- This shaft turns a tail fin of an underwater vehicle and passes from an oil-filled housing into the sea.
- Depths count inward from the housing's outer face.
- Two lip seals for a 25 mm shaft fill the first 14 mm. Plain bushes of 25 mm bore follow at 14 to 34 and 37.5 to 57.5 mm. The inner bush has a flange whose face is 59 mm deep.
- Gearmotor: a 32 mm output flange, 63.6 mm deep, with two 5 mm studs, 7 mm long and 16 mm apart.
- Fin stock: 25 mm across, its end 3 mm outside the housing. It takes four 4 mm dowels on a 17 mm circle and a central M8 screw.
- Motion: 25° each way at 30°/s; 40 Nm at peak.
- 20 a year.

One end stands in sea water and lip seals run just behind it, so the shaft is turned from 316 stainless and passivated.

The journal is 24.94 mm across, which leaves it free in the 25 mm bushes. At the inner end a collar, 32 mm across and 4 mm thick, meets the gearmotor's flange. It stops 0.6 mm short of the bush's flange, as end float, and keeps the shaft from being pulled out.

Torque enters by two 5.1 mm holes over the gearmotor's studs, 9 mm deep so that the studs don't bottom. It leaves by four dowels in reamed 4 mm holes: 40 ÷ (4 × 0.0085) = 1.2 kN each, or 94 MPa in shear. The M8 thread in the middle, 18 mm deep, only clamps the joint.

The part in FreeCAD (millimetres):

```python
"""Servo shaft."""

import math
import FreeCAD as App
import Part
from FreeCAD import Vector

TUBE_D = 25
STOCK_ZS = (3, 100)
SERVO_SHOULDER = -56
END_FLOAT = 0.6
THREADS = {3: (0.5, 2.5, 3.4), 4: (0.7, 3.3, 4.5), 5: (0.8, 4.2, 5.5), 6: (1, 5, 6.6), 8: (1.25, 6.8, 9), 10: (1.5, 8.5, 11), 12: (1.75, 10.2, 13.5), 16: (2, 14, 17.5), 24: (3, 21, 26)}
Z = Vector(0, 0, 1)


def sin(a):
    return math.sin(math.radians(a))


def cos(a):
    return math.cos(math.radians(a))


def tan(a):
    return math.tan(math.radians(a))


def polar(r, a, z=0):
    return Vector(r * cos(a), r * sin(a), z)


def tapped(at, along, m, depth):
    pitch, d, _ = THREADS[m]
    thread = Part.makeCylinder(m / 2, depth + 1, at - along, along)
    return thread.fuse(plain(at, along, d, depth + 3 * pitch))


def plain(at, along, d, depth):
    r = d / 2
    bore = Part.makeCylinder(r, depth + 1, at - along, along)
    point = Part.makeCone(r, 0, r / tan(59), at + along * depth, along)
    return bore.fuse(point)


def reamed(at, along, d, depth):
    return plain(at, along, d, depth)


def drill(piece, holes):
    """Cuts these holes, with their drill points, into the piece."""
    for hole in holes:
        piece = piece.cut(hole)
    return piece


COUPLING = [polar(8.5, a) for a in range(0, 360, 90)]  # the four dowels that turn a stock
COLLAR_TOP = SERVO_SHOULDER - 3 - END_FLOAT
COLLAR_Z = COLLAR_TOP - 4
SHAFT_SCREW = tapped(Z * STOCK_ZS[0], -Z, 8, 18)
DRIVE_STUDS = [polar(8, a) for a in (90, 270)]


def servo_shaft_holes():
    return [reamed(p + Z * STOCK_ZS[0], -Z, 4, 9) for p in COUPLING] + [plain(p + Z * COLLAR_Z, Z, 5.1, 9) for p in DRIVE_STUDS]


r = TUBE_D / 2 - 0.03
shaft = Part.makeCylinder(r, STOCK_ZS[0] - 1 - COLLAR_TOP, Z * COLLAR_TOP)
shaft = shaft.multiFuse([
    Part.makeCone(r, r - 1, 1, Z * (STOCK_ZS[0] - 1)),
    Part.makeCylinder(16, COLLAR_TOP - COLLAR_Z - 0.5, Z * (COLLAR_Z + 0.5)),
    Part.makeCone(16 - 0.5, 16, 0.5, Z * COLLAR_Z),
]).removeSplitter()
shaft = drill(shaft, [SHAFT_SCREW, *servo_shaft_holes()])

result = shaft
Part.show(result)
```
